A robot's wrist swings on short pivots, and the link that drives it has the same ones. One pin should serve all of them.

- Each pin stands in a reamed 5 mm hole in an aluminium lug. The thinnest lug is 4.5 mm, with a motor housing close behind it.
- On the pin runs a flanged bush: 6 mm bore, 4.5 mm long with its collar, which faces the lug.
- The pin must keep the bush from sliding off, yet let it turn freely.
- Up to 3 mm of room beyond the bush.
- Load: 12 N m peak on a 20 mm lever. At 60° of swing the link pulls at half that lever, so 1.2 kN, to and fro.
- 240 a year.

A lug of 4.5 mm is too thin for a thread and a lock, so the pin is pressed in. Its seat is 5.02 mm for the 5 mm hole and 4.4 mm long, and the tip stays inside the lug.

The journal is 5.97 mm, which leaves a shoulder that stops the pin at the right depth. It is 4.6 mm long, so the bush has 0.1 mm of end play under a head 9 mm across and 2 mm high. Nothing else has to hold it.

The pin is a cantilever. With 1.2 kN at the bush's middle, 2.3 mm from the shoulder, the 5 mm seat sees 2.8 N m, or 222 MPa. That calls for steel: 42CrMo4, turned from the bar, then ground on seat and journal for the press fit and the bush. Pressure in the bush is 1,200 / (6 × 4.45) = 45 MPa.

The model, in build123d:

```python
"""Wrist pin."""

from build123d import *

SMALL_PIVOT = dict(pin=6, seat=5, tight=0.02, bush=8, long=4, collar=10, lip=0.5, head=9, high=2, reach=4.4)
END_PLAY, PIN_PLAY = 0.1, 0.03


def window(plane, radius, *corners):
    """A polygon with round corners."""
    with BuildSketch(plane) as sketch:
        Polygon(*corners, align=None)
        if radius:
            fillet(sketch.vertices(), radius)
    return sketch.sketch


def half_section(*points):
    """Half a section (diameter, z), to revolve about z."""
    return window(Plane.XZ, 0, *[(d / 2, z) for d, z in points])


def wrist_pin_section():
    """Pressed seat, journal and head; the journal's shoulder bears at z = 0."""
    p, edge = SMALL_PIVOT, 0.3
    seat, journal, neck = p["seat"] + p["tight"], p["pin"] - PIN_PLAY, p["lip"] + p["long"] + END_PLAY
    return [(0, -p["reach"]), (seat - 2 * edge, -p["reach"]), (seat, edge - p["reach"]), (seat, 0), (journal, 0), (journal, neck), (p["head"], neck), (p["head"], neck + p["high"]), (0, neck + p["high"])]


with BuildPart() as part:
    revolve(half_section(*wrist_pin_section()), Axis.Z)

result = part.part
```
